- The driven gear of a slow paddle rotor, inside a damp hull.
- Datum: inboard face of a ball bearing on the same hub; distances inboard.
- Pinion: brass, 18 teeth, module 1, 20 degrees, each tooth cut 0.12 mm thin, its teeth from 1 to 9, on a parallel shaft 24.15 mm away. The rotor must turn at three fifths of its speed.
- Hub: 14.95 mm across, with a 3 mm key, 10 mm long and round-ended, centred at 7 and standing to a radius of 8.7 mm.
- The bearing's inner ring is 17.9 mm outside, and its fixed outer ring starts at 21.1 mm. A fixed collar, 33 mm across, ends flush with it.
- A circlip's face at 14.2 keeps the gear on the hub.
- Torque 0.55 N m, peak 1.1, in both directions, up to 55 rpm.
- No regular greasing. 40 a year.

Three fifths of the pinion's speed means 30 teeth. Acetal against brass runs quietly with little grease and ignores damp. At 1.1 N m the tooth load is 1.1 / 0.015 = 73 N, and on an 8 mm face that is about 73 / (8 x 0.36) = 25 MPa at the root, well within acetal.

The blank is turned, then hobbed. Its boss is 26 mm across, below the 27.5 mm root circle, so the hob runs out freely. The teeth are cut slightly thin. With shafts 0.15 mm beyond the pitch distance, the mesh has about 0.35 mm of backlash and tolerates some error in the frame.

A nose 1 mm high and 20.5 mm across bears on the bearing's inner ring and clears the outer one. It also keeps the teeth 1 mm off the collar. The gear is 14 mm long, which leaves 0.2 mm to the circlip.

A broached keyway carries the torque. The key presses on 7 x 1.2 mm of acetal with about 16 MPa at peak.

CAD program (FreeCAD, mm):

```python
"""Wheel. z runs outboard from its inboard end; the bearing's face, the brief's datum, is at z = 14."""

import math
import FreeCAD as App
import Part
from FreeCAD import Vector

BEARING_BORE = 15
MODULE = 1
WHEEL_TEETH = 30
GEAR_FACE = 8
BACKLASH = 0.12
WHEEL_L, WHEEL_BOSS, WHEEL_NOSE, WHEEL_NOSE_L, WHEEL_BORE = 14, 26, 20.5, 1, 15
KEY_W = 3
KEY_WAY = 1.4


def teeth(count):
    """An involute spur gear's outline, with a tooth on +x."""
    pitch = MODULE * count / 2
    base, tip, root = pitch * math.cos(math.radians(20)), pitch + MODULE, pitch - 1.25 * MODULE
    involute = lambda r: math.tan(math.acos(base / r)) - math.acos(base / r)
    half = lambda r: (math.pi * MODULE / 2 - BACKLASH) / (2 * pitch) + involute(pitch) - involute(max(r, base))
    at = lambda r, a: Vector(r * math.cos(a), r * math.sin(a), 0)
    step, foot = 2 * math.pi / count, max(base, root)
    middle = (foot + tip) / 2
    root_half = half(foot) + 0.012
    edges = []
    for a in (k * step for k in range(count)):
        edges += [
            Part.LineSegment(at(root, a - root_half), at(foot, a - half(foot))).toShape(),
            Part.Arc(*[at(r, a - half(r)) for r in (foot, middle, tip)]).toShape(),
            Part.Arc(at(tip, a - half(tip)), at(tip, a), at(tip, a + half(tip))).toShape(),
            Part.Arc(*[at(r, a + half(r)) for r in (tip, middle, foot)]).toShape(),
            Part.LineSegment(at(foot, a + half(foot)), at(root, a + root_half)).toShape(),
            Part.Arc(at(root, a + root_half), at(root, a + step / 2), at(root, a + step - root_half)).toShape(),
        ]
    return Part.Face(Part.Wire(edges))


WHEEL_FACE = WHEEL_L - WHEEL_NOSE_L
KEYWAY_W, KEYWAY_TO = KEY_W + 0.04, BEARING_BORE / 2 + KEY_WAY

gear = teeth(WHEEL_TEETH).extrude(Vector(0, 0, GEAR_FACE))
gear = gear.translated(Vector(0, 0, WHEEL_FACE - GEAR_FACE))
boss = Part.makeCylinder(WHEEL_BOSS / 2, WHEEL_FACE)
nose = Part.makeCylinder(WHEEL_NOSE / 2, WHEEL_L)  # bears on the bearing's inner ring only
wheel = gear.fuse(boss).fuse(nose).removeSplitter()

wheel = wheel.cut(Part.makeCylinder(WHEEL_BORE / 2, WHEEL_L))
wheel = wheel.cut(Part.makeCone(WHEEL_BORE / 2, WHEEL_BORE / 2 + 0.3, 0.3, Vector(0, 0, WHEEL_L - 0.3)))
wheel = wheel.cut(Part.makeBox(KEYWAY_TO, KEYWAY_W, WHEEL_L, Vector(0, -KEYWAY_W / 2, 0)))

result = wheel.removeSplitter()
Part.show(result)
```
